Design the undriven axle of a 21 t door that rolls on two rails. It turns with its wheels.

Positions are from the axle's middle.
- Wheels at ±460: hubs 82 wide, bore 79.88, shrunk on, each with a key 22 × 14 × 70 whose keyway reaches 45.4 from the axis.
- Bearings at ±360, on tapered sleeves for an 80 h9 shaft.
- End caps bear on the hubs' outer faces at ±501, each held by two M12 × 35 screws at 22 either side of the axis. Cap and washer take up 12 of their length.
- Load: 57 kN on each wheel.
- About 3.8 rpm, 330,000 turns in its life.
- Dry indoor air, greased bearings.
- One per door, 12 doors a year.

Each wheel overhangs its bearing by 100 mm, so the axle carries 57 × 0.1 = 5.7 kNm from bearing to bearing. At 80 mm diameter that is 113 N/mm², reversing every turn. 42CrMo4 leaves a good margin for the edges of sleeves and hubs, where fatigue starts.

One diameter, 79.95, serves everything: it lies within h9 for the sleeves and is 0.07 larger than the hubs' bore for the shrink fit. So the bar is sawn and ground straight through, with no shoulders to turn.

The length is 1,000, so each end stays 1 mm inside the hub and the cap presses on the wheel, not on the axle. Two keyways, 22 wide and 70 long, are milled with their floor 31 from the axis; the 14 mm key then stands to 45. Each end has two M12 threads 27 deep, enough for the 22 mm of screw that enters. The ends are chamfered by 0.5.

CAD program (CadQuery, mm):

```python
"""Idle axle. z runs along it from one end, so its middle is at z = 500."""

import cadquery as cq

SIDES = (-1, 1)
GAUGE = 920
RAIL_Y = [s * GAUGE / 2 for s in SIDES]
WHEEL_W = 82
AXLE_D = 79.95
AXLE_CHAMFER = 0.5
AXLE_L = GAUGE + WHEEL_W - 2  # it ends inside the hubs, so that the caps bear on the wheels
KEY = (22, 14, 70)
KEY_SEAT = 31
CAP_BOLT = 22
CAP_THREAD_L = 27

part = cq.Workplane("XY").circle(AXLE_D / 2).extrude(AXLE_L).edges("%CIRCLE").chamfer(AXLE_CHAMFER)

keys = (
    cq.Workplane("XZ", origin=(0, KEY_SEAT, 0))
    .pushPoints([(0, AXLE_L / 2 + y) for y in RAIL_Y])
    .slot2D(KEY[2], KEY[0], 90)
    .extrude(-KEY[1])
)
part = part.cut(keys)

bolts = [(s * CAP_BOLT, 0) for s in SIDES]
for end in ("<Z", ">Z"):
    part = part.faces(end).workplane(origin=(0, 0, 0)).pushPoints(bolts).hole(12, CAP_THREAD_L)
    part = part.faces(end).workplane(origin=(0, 0, 0)).pushPoints(bolts).hole(10.3, CAP_THREAD_L + 6)

result = part
```
